- Half of the kick ring round the foot of a circular indoor robot. Two equal halves close the ring.
- Datum: the robot's axis and the floor.
- It hangs from a flat steel plate, 5 mm thick, whose underside is 70 mm up. M4 threads lie at x, y = ±32, −229; ±160, −167; and ±229, −36 mm. Nothing may stand out above the plate.
- The shells above begin at 54 mm, with an outer radius of 255 mm.
- Keep at least 20 mm above the floor, for strips and ramps.
- A shoe strikes it with 200 N, 44 mm up.
- Hands reach under it in service. Moulds may have no moving cores.
- 3,000 halves a year.

A kick acts 26 mm below the plate, so 200 N tries to bend the fixings with 5.2 N m. Each half therefore hangs on six towers, and each tower is tied to the ring by a floor that widens at 45° and by two upright ribs.

ABS is moulded with a 3.5 mm wall. Towers, ribs and ring all stand along the robot's axis, so a plain two-part mould opens downward. The same half, turned round, closes the ring.

M4 × 8 screws enter from below. The 3.2 mm floor in each tower leaves 4.8 mm of screw for the 5 mm plate, so no tip comes through. Holes of 5.2 mm let the screws float by 0.6 mm each way, because shrinkage varies across a ring this wide.

The ring runs from 24 mm to just under the shells. Its face curves inward towards the floor and ends in a blunt inner lip, kinder to a hand than a thin edge.

CAD program (CadQuery, mm):

```python
"""Skirt. One half of the kick ring."""

import math
import cadquery as cq

BODY_R = 255
WALL = 3
RIB = 1.8
SEAM = 0.3
INNER_R = BODY_R - WALL
LINER_R = INNER_R - SEAM  # what lies just under a skin
DRAFT = 0.6  # bosses, ribs and cut edges
SHUT = 3  # lean of the edges along which a mould's halves slide shut
SKIRT_Z = 24
BAND_Z = 54
CUP_FLOOR = 2.2
SKIRT_LIP = 240.5  # radius of the blunt inner edge at its foot
SKIRT_FLOOR = 3.2  # keeps the tips of its screws from standing out above the plate
SKIRT_CUP, SKIRT_HOLE = 9, 5.2  # head and shank float by 0.6 each way, for the shrinkage across the ring
SKIRT_TOWERS = [(s * x, t * y) for s in (-1, 1) for t in (-1, 1) for x, y in ((229, 36), (160, 167), (32, 229))]
SKIRT_WALL, SKIRT_FLARE, SKIRT_RIBS = 3.5, 45, 9  # the floor that ties a tower to the ring widens by this angle; pitch of its two ribs
BOTTOM_Z = 70
SIDES = (-1, 1)
SKY = cq.Vector(0, 0, 1)
GROUND = cq.Vector(0, 0, -1)


def tan(degrees):
    return math.tan(math.radians(degrees))


def peg(at, way, d, length, draft=0):
    """A round body that starts d across at a point and widens by its draft."""
    if draft:
        body = cq.Solid.makeCone(d / 2, d / 2 + length * tan(draft), length, at, way)
    else:
        body = cq.Solid.makeCylinder(d / 2, length, at, way)
    return cq.Workplane(obj=body)


def cup(seat, way, length, d):
    """The outside of a screw's cup, from the face that it seats with towards its mouth."""
    return peg(seat, way, d + 2 * CUP_FLOOR, length, 1)


def cup_room(seat, way, length, d, hole, floor):
    """The room for the screw's head and shank in that cup."""
    return peg(seat + way * floor, way, d, length, 1).union(peg(seat, way, hole, floor + 1))


def rib(a, b, root, height, thick=RIB):
    """A drafted rib between two points of the plan, standing from z = root."""
    run = b - a
    tip = thick / 2 - height * tan(DRAFT)
    plane = cq.Plane(origin=(a.x, a.y, root), xDir=SKY.cross(run), normal=run)
    return (
        cq.Workplane(plane)
        .polyline([(thick / 2, -1), (tip, height), (-tip, height), (-thick / 2, -1)])
        .close()
        .extrude(run.Length)
    )


def skirt_bowl(inset=0):
    """All that lies within the skirt's face, or so far under it."""
    top, low = LINER_R + 1 - inset, BODY_R - 12 - 1.4 * inset
    return (
        cq.Workplane("XZ")
        .moveTo(low, SKIRT_Z)
        .lineTo(0, SKIRT_Z)
        .lineTo(0, BAND_Z - SEAM)
        .lineTo(top, BAND_Z - SEAM)
        .lineTo(top - 0.5, SKIRT_Z + 17)
        .tangentArcPoint((low, SKIRT_Z), relative=False)
        .close()
        .revolve(360, (0, 0, 0), (0, 1, 0))
    )


front = cq.Workplane("XZ", origin=(0, -SEAM / 2, 0)).rect(3 * BODY_R, 3 * BODY_R).extrude(2 * BODY_R)
skirt = (
    skirt_bowl()
    .cut(skirt_bowl(SKIRT_WALL))
    .cut(peg(cq.Vector(0, 0, SKIRT_Z), SKY, 2 * SKIRT_LIP, SKIRT_WALL, SHUT))
    .intersect(front)
)

flare = 4 + 30 * tan(SKIRT_FLARE)
fan = (
    cq.Sketch()
    .polygon([(4, -9), (flare, 21), (-flare, 21), (-4, -9), (4, -9)])
    .vertices("<Y")
    .fillet(8)
    .reset()
)
under_face = skirt_bowl(1)

for x, y in (tower for tower in SKIRT_TOWERS if tower[1] < 0):  # a floor and two ribs tie each tower to the ring
    tower, out = cq.Vector(x, y, 0), cq.Vector(x, y, 0).normalized()
    seat = cq.Vector(x, y, BOTTOM_Z)
    aside = out.cross(SKY)
    plane = cq.Plane(origin=(x, y, SKIRT_Z), xDir=aside, normal=SKY)
    ties = cq.Workplane(plane).placeSketch(fan).extrude(SKIRT_WALL, taper=2)
    for s in SIDES:
        p = tower + aside * (s * SKIRT_RIBS / 2)
        ties = ties.union(rib(p, p + out * 25, SKIRT_Z + SKIRT_WALL, BAND_Z - SKIRT_Z - 2 * SKIRT_WALL))
    skirt = (
        skirt.union(ties.intersect(under_face))
        .union(cup(seat, GROUND, BOTTOM_Z - SKIRT_Z, SKIRT_CUP))
        .cut(cup_room(seat, GROUND, BOTTOM_Z, SKIRT_CUP, SKIRT_HOLE, SKIRT_FLOOR))
    )

result = skirt
```
